This is the rear anchor of a linear actuator. It joins the bracket pin to the screw's thrust bearing, so that the cast housing carries no thrust.

Datum: the inner face of the housing's rear wall, on the axis; plus is forward.
- The wall is 3.5 mm thick with a 30 mm bore. Round the bore, its inner face is the floor of a hexagonal recess, 38.2 mm across flats, 41.2 mm across its rounded corners and 3 mm deep. The part must not turn in it, because its pin hole has to keep its angle.
- Bearing: 32 mm outside, 15.9 wide, rear face at +4. Its outer ring must be held both ways.
- Behind the bearing turn a hexagon nut, 18.5 mm across corners, and a screw end that reaches -6.4.
- A gear wheel comes within 10 mm of the axis at +31.
- Bracket: half-inch pin at -28.5, clevis 30 mm wide, 15 mm free beyond the pin.
- Axial load up to 6,000 N either way.
- Outdoors; 8,000 a year.

The bearing wants a cup and the bracket wants a bar, so I make both in one turned piece of C45. The cup is 41 mm across with a 32 mm seat. Its floor takes push, and an M34 x 1 thread at its mouth takes a ring that holds the bearing against pull. The cup's back rests on the wall, a 29.94 mm pilot centres it, and an M28 x 1.5 thread outside takes a clamping nut that slips over the 25.4 mm bar. Six flats, 38 mm across, on the first 3.6 mm of the cup fix the angle of the pin hole. A 20 mm recess down to -7.5 clears the turning nut and the screw's end. The 13 mm pin hole leaves about 191 mm2 of the bar: 6,000 / 191 = 31 MPa. Black zinc protects it outdoors.

CAD program (CadQuery, mm):

```python
"""Rear stub."""

import math

import cadquery as cq

PIN_HOLE = 13
PIN_COUNTERSINK = 15
REAR_PIN = -28
REGISTER_PLAY = 0.06
STUB_D, STUB_END, STUB_SEAT = 25.4, -41, 0.5
STUB_THREAD = (28, 1.5)
PILOT_D = 30
CUP_D = 41
CUP_AF = 38
CUP_FLATS = 3.6
CUP_LENGTH = 26.5
CUP_FLOOR = 4
THRUST_BEARING = (12, 32, 15.9, 18)
RING_THREAD = (34, 1)
RING_BORE = 27
NUT_RECESS_D, NUT_RECESS_Z = 20, -7.5
STUB_OUTSIDE = [(STUB_D - 1.6, STUB_END - STUB_SEAT), (STUB_D, STUB_END - STUB_SEAT + 0.8), (STUB_D, -12.3), (25.8, -12.3), (STUB_THREAD[0], -11.2), (STUB_THREAD[0], -5.65), (25.8, -5.65), (25.8, -3),
                (PILOT_D - 0.8, -3), (PILOT_D - REGISTER_PLAY, -2.6), (PILOT_D - REGISTER_PLAY, 0), (CUP_D - 0.8, 0), (CUP_D, 0.4), (CUP_D, CUP_LENGTH - 0.5), (CUP_D - 1, CUP_LENGTH)]
STUB_INSIDE = [(0, NUT_RECESS_Z), (NUT_RECESS_D, NUT_RECESS_Z), (NUT_RECESS_D, CUP_FLOOR - 0.6), (RING_BORE, CUP_FLOOR - 0.6), (RING_BORE, CUP_FLOOR), (THRUST_BEARING[1], CUP_FLOOR),
               (THRUST_BEARING[1], 19.5), (34.4, 19.5), (34.4, 21.5), (RING_THREAD[0], 21.5), (RING_THREAD[0], CUP_LENGTH)]


def section(outside, inside):
    """Half section of a turned piece; both outlines run toward +Z."""
    outline = [*outside, *reversed(inside), (0, outside[0][1])]
    return cq.Workplane("XZ").polyline([(d / 2, z) for d, z in outline]).close()


def pin_hole(z, d):
    """For a half-inch clevis pin, across a round of diameter d."""
    hole = PIN_HOLE / 2
    sink = PIN_COUNTERSINK / 2 - hole
    over = 1  # the 90 degree countersinks run on past the round
    return (
        cq.Workplane("XY", origin=(0, 0, z))
        .polyline([
            (0, -d / 2 - over),
            (hole + sink + over, -d / 2 - over),
            (hole, -d / 2 + sink),
            (hole, d / 2 - sink),
            (hole + sink + over, d / 2 + over),
            (0, d / 2 + over),
        ])
        .close()
        .revolve(360, (0, 0, 0), (0, 1, 0))
    )


stub = section(STUB_OUTSIDE, STUB_INSIDE).revolve(360, (0, 0, 0), (0, 1, 0))
flats = (
    cq.Workplane("XY")
    .circle(CUP_D)
    .polygon(6, CUP_AF / math.cos(math.pi / 6))
    .extrude(CUP_FLATS)
)
stub = stub.cut(flats).cut(pin_hole(REAR_PIN - STUB_SEAT, STUB_D))

result = stub
```
